A steel slide, 300 mm wide, moves 35 mm back and forth in an injection mould at every cycle, and its flat sole must run on two renewable greased plates let into the mould plate below. While the mould is shut, a wedge presses the slide down with 63 kN, shared by the two. The sole passes 0.5 mm above the floor of the slide way; on each side there is room between 85 and 140 mm from the slide's centreline, and for 80 mm inwards from the mould plate's edge. Forty plates are needed a year.

Steel on steel would gall here, so the plate is phosphor bronze, milled from bar to 70 x 36 x 6 mm. It is let 5.5 mm into the way and stands 0.5 mm proud, so the slide touches bronze only.

Two countersunk M5 screws hold it, with heads that lie below the running face. Five grooves, 3.2 mm wide and 0.5 deep, run across the direction of travel and stop short of the edges, so they keep their grease. They are at most 20 mm apart; the slide moves 35 mm, so nearly all of its sole over the plate passes a groove.

After screws and grooves about 1,800 mm² remain to carry load. Half of 63 kN on that is 17 MPa, which bronze takes easily, and it acts only while the slide stands still.

The part in FreeCAD (millimetres):

```python
"""Sole plate."""

import FreeCAD as App
import Part
from FreeCAD import Vector

CLEAR = {5: 5.5, 6: 6.6, 8: 9, 10: 11, 12: 13.5}
SINK_D = 11.8
GREASE_W, GREASE_DEPTH = 3.2, 0.5  # grease grooves in the bronze running faces
SOLE_GROOVES = [-30, -10, 0, 10, 30]
SOLE_GROOVE_L = 28
SOLE_L = 70
SOLE_W = 36
SOLE_T = 6
SOLE_SCREWS = [-20, 20]


def strip(length, width, thickness, screws):
    """A bronze strip whose countersunk screws lie below its running face."""
    body = Part.makeBox(length, width, thickness, Vector(-length / 2, -width / 2, 0))
    sink_r = SINK_D / 2  # also the depth of the 90 degree cone
    for x in screws:
        body = body.cut(Part.makeCylinder(CLEAR[5] / 2, thickness, Vector(x, 0, 0)))
        body = body.cut(Part.makeCone(0, sink_r, sink_r, Vector(x, 0, thickness - sink_r)))
    return body


def groove(x):
    """A round-ended grease groove across the strip."""
    r = GREASE_W / 2
    h = SOLE_GROOVE_L / 2
    z = SOLE_T - GREASE_DEPTH
    a = Vector(x + r, -h, z)
    b = Vector(x + r, h, z)
    c = Vector(x - r, h, z)
    d = Vector(x - r, -h, z)
    outline = Part.Wire([
        Part.LineSegment(a, b).toShape(),
        Part.Arc(b, Vector(x, h + r, z), c).toShape(),
        Part.LineSegment(c, d).toShape(),
        Part.Arc(d, Vector(x, -h - r, z), a).toShape(),
    ])
    return Part.Face(outline).extrude(Vector(0, 0, GREASE_DEPTH))


plate = strip(SOLE_L, SOLE_W, SOLE_T, SOLE_SCREWS)
for x in SOLE_GROOVES:
    plate = plate.cut(groove(x))

result = plate
Part.show(result)
```
